On a welding table, small toggle clamps stand in rows between fixture boards that are 15 mm thick and 62 mm apart. This part carries one row and should lie flush with the boards. From its middle, M6 nuts wait in the table's slots at 60 and 180 mm each way along the row. Each clamp has two M4 screws, 22 mm apart along the row and 15 mm off the centre line, on the side that the clamp faces. Six clamps face right, centred at 45, 135 and 225 each way but shifted 17 back; six face left, shifted 17 forward. A clamp presses down with 300 N at 57.5 mm from the centre line, and some rows carry only one side. 48 a year, used dry among weld spatter.

A row with clamps on one side is the hard case. Six clamps lift with 1800 N at 57.5 from the centre, and the bar heels on its far edge. With 60 of width that edge is 30 away, so the screws hold 1800 × (57.5 + 30) / 30 = 5250 N, or 1.3 kN each. That is easy for M6.

Flat bar of 6061, 60 × 15, fits the gap with 1 mm on each side and comes flush with no milling. It is sawn to 540, which leaves 17 past the last screw. The four M6 screws are countersunk, so nothing stands up under the clamps. The 24 M4 threads go right through, which lets chips fall out and gives a screw all the hold it can use. Every bar gets both sets of threads, so one drilling jig serves all the rows.

The model, in CadQuery:

```python
"""Clamp bar."""

import cadquery as cq

SIDES = (1, -1)
CLEARANCE = {3: 3.4, 4: 4.5, 5: 5.5, 6: 6.6, 8: 9}
SUNK_HEAD = 2.24  # times the thread


def spaced(count, pitch):
    return [(k - (count - 1) / 2) * pitch for k in range(count)]


def both(size):
    return [side * size for side in SIDES]


MODULE = 40
FIXTURE_T = 15
WORK_PITCH = 90
WORK_STRIPS = 6
ROW_W, ROW_L, ROW_T, ROW_STAGGER = 60, 540, FIXTURE_T, 17  # the clamp bars lie in the gaps between the boards, flush with them
ROW_SCREW = 6
ROW_SCREWS = [(0, y) for y in spaced(4, 3 * MODULE)]  # into the table's slots
TOGGLE_SCREW = 4
TOGGLE_SCREWS = [
    (side * 15, side * (y + ROW_STAGGER + dy))
    for side in SIDES
    for y in spaced(WORK_STRIPS, WORK_PITCH)
    for dy in both(11)
]


def make_clamp_bar():
    return (
        cq.Workplane("XY")
        .workplane(offset=-ROW_T)
        .rect(ROW_W, ROW_L)
        .extrude(ROW_T)
        # Clearance holes for the screws
        .faces(">Z")
        .workplane(origin=(0, 0, 0))
        .pushPoints(ROW_SCREWS)
        .cskHole(CLEARANCE[ROW_SCREW], SUNK_HEAD * ROW_SCREW, 90)
        # Tapped holes for the screws
        .faces(">Z")
        .workplane(origin=(0, 0, 0))
        .pushPoints(TOGGLE_SCREWS)
        .hole(TOGGLE_SCREW)
    )


result = make_clamp_bar()
```
